Beside a carriage track, a drag chain glides in sheet troughs 1,400 mm long, and one bracket 36 mm off its middle holds each trough on the track's 180 mm square steel tube. Take the tube's outer side and top as datum: the trough is 172 mm wide, its middle 130 mm out, and its underside 122 mm up. The tube's side is flat from 16 mm below its top downward. A removable cover stands just inside the tube's side, up to 126 mm above the tube; its screw heads, 8 mm above the tube's top, reach 1.3 mm past that side and must stay clear. Keep 125 mm or less below the tube's top, for the feet's screws. Trough and chain weigh 16 kg together, and the chain often covers only half the trough. We need 360 a year.

The load is small but sits above and outside the tube, with a cover in between. A single upright plate reaches round it: 8 mm S235, cut by laser and welded at both ends.

It stands on the tube's flat side over 90 mm, starting 16 mm below the top, where the corner's radius ends. From there its inner edge leans outward, 35 mm over 138 mm of height. At the cover's screws it is 6 mm out, which leaves about 4 mm to their heads. The top edge runs from 35 to 220 mm and carries the trough's whole width.

At the root, 160 N × 130 mm on 8 × 90² / 6 mm³ is 2 MPa. A half-filled trough twists the plate with about 15 N m, or 3 × 15,000 / (90 × 8²) = 8 MPa. It isn't made to be stepped on.

CAD program (CadQuery, mm):

```python
"""Trough bracket. x = 0 is the tube's outer side; y points up, and y = 0 lies 64 mm above the tube's top."""

import cadquery as cq

BEAM, BEAM_WALL, BEAM_X = 180, 8, 420
FOOT_T = 15
BEAM_TOP = FOOT_T + BEAM
TIE_TOP = BEAM_TOP - 2 * BEAM_WALL
TRAY_W = 180
TRAY_T = 3
TRAY_X = 640
TRAY_Z = 259
TRAY_BRACKET_T = 8
GLIDE_T = 2
CHAIN_H = 60
GLIDE_Z = TRAY_Z + TRAY_T + CHAIN_H  # the glide strips lie flush with the top of the chain's lower run
TROUGH_Z = GLIDE_Z - GLIDE_T - TRAY_T

rise = TROUGH_Z - TRAY_Z

reach = TRAY_X + TRAY_W / 2 - BEAM_X - BEAM / 2
bracket = (
    cq.Workplane("XY")
    .polyline([(0, -170), (30, -170), (reach, rise - 25), (reach, rise), (35, rise), (0, TIE_TOP - TRAY_Z)])
    .close()
    .extrude(TRAY_BRACKET_T)
)

result = bracket
```
